A hand-loaded tray takes a target plate and a well block into a small liquid handler, sliding over a flat deck until its rear meets a stop; it bears 0.5 kg, 48 N of downward push and wet wiping, 25 a year. From the stop and centreline, the target (77 x 76 x 3.04 mm) centres at 115.5 and the wells (64 x 76 x 26) at 40, both flush on top with their front left corner cut by 10 and all corners rounded to 6.5; clip screws (M3) sit at 4, ±30, and a 4 mm latch pin leaves the left side at 106, 22.7 above the deck. Guides leave 92.2 mm of width up to 3.15 mm above the deck and 87 mm higher up, sprung pins press the right side at 116, 8 and 16 mm up, nothing may stand above 38 mm, and when the tray is offered the case's front edge lies 170 mm ahead of the stop.

Deep pockets with true positions, in small numbers, mean milling; 6061, anodised, stands the wiping.

The body is 84 mm wide and 30 high. That leaves 4 mm of floor under the wells and side walls of 3.85 mm beside them, or 3 at the flutes. Pocket corners have a 6.5 mm radius, so a 12 mm cutter reaches 26 mm down without chatter. The cut corners let target and wells in one way only. Play is 0.3 mm round the target and 0.15 round the wells, which the tips must hit. Both pockets are open below, so a finger can push the contents out.

Ledges 4 mm wide and 3 high run under the guides' lips and stop the tray from tipping. The rear corners taper 3 mm over 10, to lead in past the sprung pins. The side flutes end 18 mm up, above those pins' track.

At 216 mm long, the nose stands 46 mm out of the case when offered. It narrows to about 18 mm behind a 26 mm end, for finger and thumb.

CAD program (build123d, mm):

```python
"""Tray. Its rear corners lead it in past the plungers. The origin is the middle of its lower rear edge."""

from math import sqrt
from build123d import *

T3 = 3.04
T5 = 4.76
PITCH = {2: 0.4, 2.5: 0.45, 3: 0.5, 4: 0.7, 6: 1, 8: 1}  # M8 is fine
PRESS = 0.03
LEAD_IN = 0.3
UP = (0, 0, 1)
LEFT = (0, 1, 0)
SIDES = (-1, 1)  # right, left
HANG = (Align.CENTER, Align.CENTER, Align.MAX)
FOOT_H = 16
SADDLE_H = 43.5
CRADLE_Z = FOOT_H + SADDLE_H
DECK = CRADLE_Z + T5
TRAY_BACK, TRAY_NOSE, TRAY_H = 251, 35, 30
TRAY_HALF, TRAY_CHAMFER, TRAY_LEAD_IN = 42, 1, (10, 3)
LEDGE, LEDGE_H, LEDGE_X = 4, 3, 105
SHOULDER_HOLE, NOSE_HOLE = (88, 25), (46, 4)
NOSE = [(TRAY_NOSE, 13, 6), (50, 13, 2), (54, 9, 6.5), (68, 9.5, 20), (83, 20, 25), (92, TRAY_HALF, 5)]
FLUTE_X, FLUTE_Z = (153, 190, 223), 18  # the flutes end above the plungers' track
TARGET_X, TARGET, TARGET_T = 135.5, (77, 76), T3
WELLS_X, WELL_BLOCK = 211, (64, 76, 26)
WELLS_PLAY, TARGET_PLAY, POCKET_R = 0.15, 0.3, 6.5
KEY_CORNER = 10  # cut off target and well block, so that each goes in one way round
CLIP_X = 247
CLIP_Y = 30
LATCH_PIN = (145, 87)
LATCH_PIN_D = 4


def seats(points, out):
    """A place at each point of a face, with +z out of that face."""
    return [Location(Plane(origin=point, z_dir=out)) for point in points]


def bore(points, out, d, depth, lead=0):
    with Locations(*seats(points, out)):
        Cylinder(d / 2, depth, align=HANG, mode=Mode.SUBTRACT)
        if lead:
            Cone(d / 2, d / 2 + lead, lead, align=HANG, mode=Mode.SUBTRACT)


def tapped(points, out, m, depth, blind=True):
    bore(points, out, m, depth)
    if blind:
        bore(points, out, round(m - PITCH[m], 1), depth + 3 * PITCH[m])


def outline(*corners):
    """A polygon through (x, y) or (x, y, corner radius)."""
    with BuildSketch() as sketch:
        Polygon(*[corner[:2] for corner in corners], align=None)
        for x, y, *radius in corners:
            if radius and radius[0]:
                fillet(sketch.vertices().sort_by_distance((x, y, 0))[0], radius[0])
    return sketch.sketch


def panel(x0, x1, y0, y1, r=0):
    return outline((x0, y0, r), (x1, y0, r), (x1, y1, r), (x0, y1, r))


def window(x, y, w, h, r=0):
    return panel(x - w / 2, x + w / 2, y - h / 2, y + h / 2, r)


def symmetric(*corners):
    """An outline from its half at +y."""
    return outline(*corners, *[(x, -y, *r) for x, y, *r in reversed(corners)])


def keyed(x, length, w, play=0):
    """A rounded rectangle with its front left corner cut off."""
    x0, x1, y, cut = x - length / 2 - play, x + length / 2 + play, w / 2 + play, KEY_CORNER + (2 - sqrt(2)) * play
    return outline(*[(*corner, POCKET_R) for corner in ((x0, -y), (x1, -y), (x1, y), (x0 + cut, y), (x0, y - cut))])


def here(points):
    return [(x - TRAY_BACK, y, *r) for x, y, *r in points]

def tail(half):
    return [(-TRAY_LEAD_IN[0], half, 10), (0, half - TRAY_LEAD_IN[1], 2)]

(target_l, target_w), (wells_l, wells_w, wells_h) = TARGET, WELL_BLOCK
pockets = [(keyed(TARGET_X - TRAY_BACK, target_l, target_w, TARGET_PLAY), TARGET_T),
           (keyed(WELLS_X - TRAY_BACK, wells_l, wells_w, WELLS_PLAY), wells_h),
           (symmetric(*here([(TRAY_NOSE + 4, 5.5, 4), (70, 5.5, 15), (86, 18, 8), (93.5, 22, 3.5)])), 8)]
with BuildPart() as tray:
    with BuildSketch():
        add(symmetric(*here(NOSE), *tail(TRAY_HALF)))
    extrude(amount=TRAY_H)
    with BuildSketch(Plane.XY.offset(TRAY_H)):
        with Locations(*[(x - TRAY_BACK, side * (TRAY_HALF + POCKET_R - 0.8)) for x in FLUTE_X for side in SIDES]):
            Circle(POCKET_R)
    extrude(amount=FLUTE_Z - TRAY_H, mode=Mode.SUBTRACT)
    for shape, depth in pockets:
        with BuildSketch(Plane.XY.offset(TRAY_H)):
            add(shape)
        extrude(amount=-depth, mode=Mode.SUBTRACT)
    chamfer(tray.edges().group_by(Axis.Z)[-1], TRAY_CHAMFER)
    with BuildSketch():
        wide = TRAY_HALF + LEDGE
        add(symmetric(*here(NOSE + [(LEDGE_X - LEDGE, TRAY_HALF, POCKET_R), (LEDGE_X, wide, 3)]), *tail(wide)))
    extrude(amount=LEDGE_H)
    with BuildSketch():
        add(window(TARGET_X - TRAY_BACK, -2.5, target_l - 6, target_w - 13, POCKET_R))
        add(window(WELLS_X - TRAY_BACK, 0, wells_l - 12, wells_w - 12, POCKET_R))
    extrude(amount=TRAY_H, mode=Mode.SUBTRACT)
    tapped([(CLIP_X - TRAY_BACK, side * CLIP_Y, TRAY_H) for side in SIDES], UP, 3, 7)
    bore([(LATCH_PIN[0] - TRAY_BACK, TRAY_HALF, LATCH_PIN[1] - DECK)], LEFT, LATCH_PIN_D - PRESS, 8, LEAD_IN)
    for side in SIDES:
        bore([(SHOULDER_HOLE[0] - TRAY_BACK, side * SHOULDER_HOLE[1], TRAY_H)], UP, 2.5, 4)
        bore([(NOSE_HOLE[0] - TRAY_BACK, side * NOSE[0][1], NOSE_HOLE[1])], (0, side, 0), 2.5, 4)

result = tray.part
```
